Last to touch the floor behind a scrubbing robot is this wiper, which has to leave it dry and keep the suction ahead of it from leaking away.

It is clamped against the rear face of a curved bar. That face has a radius of 585 mm, spans 27.4° each side of the middle, and reaches from 28 to 68 mm above the floor. Six M4 screws pass through at 46 mm height, at 5°, 14.5° and 24° each side. A steel strip outside covers heights 34 to 58 mm.

Small wheels set the squeegee so low that the wiper's edge is bent by 4 mm. It drags over tiles and joints for hours in detergent, with traces of oil and grease from shop floors. The customer pays for spares, so make it last and keep it cheap. Production takes 2,000 a year.

Oil and grease rule out natural rubber, so I choose NBR. A flat strip is the cheapest shape for a wearing part. It is die-cut straight from 3 mm sheet, and bends round the bar by hand as it is clamped; the program draws it in that bent state.

It is 66 mm high, from the floor almost to the top of the bar. Below the bar 28 mm are free on one side, and below the strip 34 mm on the other, so the edge can bend back by its 4 mm.

The lower edge is plain. Any notch would let air in from behind and leave a streak of water.

The blade spans 27.9° each side, a little past the bar's ends. Six 4.5 mm holes lie symmetrically about the middle. When the wiping corner is worn, the blade can be turned end for end and its other corner used, which doubles its life.

CAD program (CadQuery, mm):

```python
"""Rear blade."""

import math
import cadquery as cq

BAR_R = 570
BAR_Y = 276
BAR_W = 30
BAR_CENTRE = (0, BAR_Y - BAR_R)
BLADE_ANGLE = 27.9
BLADE_T = 3
BLADE_TOP = 66
BOLT_ANGLES, BOLT_Z = (-24, -14.5, -5, 5, 14.5, 24), 46


def polar(radius, degrees, about=(0, 0)):
    return about[0] + radius * math.cos(math.radians(degrees)), about[1] + radius * math.sin(math.radians(degrees))


def sector(r0, r1, a0, a1, z0, z1, about=(0, 0)):
    """Part of a ring, between two angles."""
    mid = (a0 + a1) / 2
    return (
        cq.Workplane("XY", origin=(0, 0, z0))
        .moveTo(*polar(r0, a0, about))
        .threePointArc(polar(r0, mid, about), polar(r0, a1, about))
        .lineTo(*polar(r1, a1, about))
        .threePointArc(polar(r1, mid, about), polar(r1, a0, about))
        .close()
        .extrude(z1 - z0)
    )


def on_bar(angle, radius=BAR_R):
    return polar(radius, 90 - angle, BAR_CENTRE)


def curved(r0, r1, angle, z0, z1):
    return sector(r0, r1, 90 - angle, 90 + angle, z0, z1, BAR_CENTRE)


def bolt_hole(d, angle):
    plane = cq.Plane(
        origin=(*on_bar(angle, BAR_R - 30), BOLT_Z),
        xDir=(0, 0, 1),
        normal=(*polar(1, 90 - angle), 0),
    )
    return cq.Workplane(plane).circle(d / 2).extrude(60)


blade_inner = BAR_R + BAR_W / 2
blade = curved(blade_inner, blade_inner + BLADE_T, BLADE_ANGLE, 0, BLADE_TOP)
for a in BOLT_ANGLES:
    blade = blade.cut(bolt_hole(4.5, a))

result = blade
```
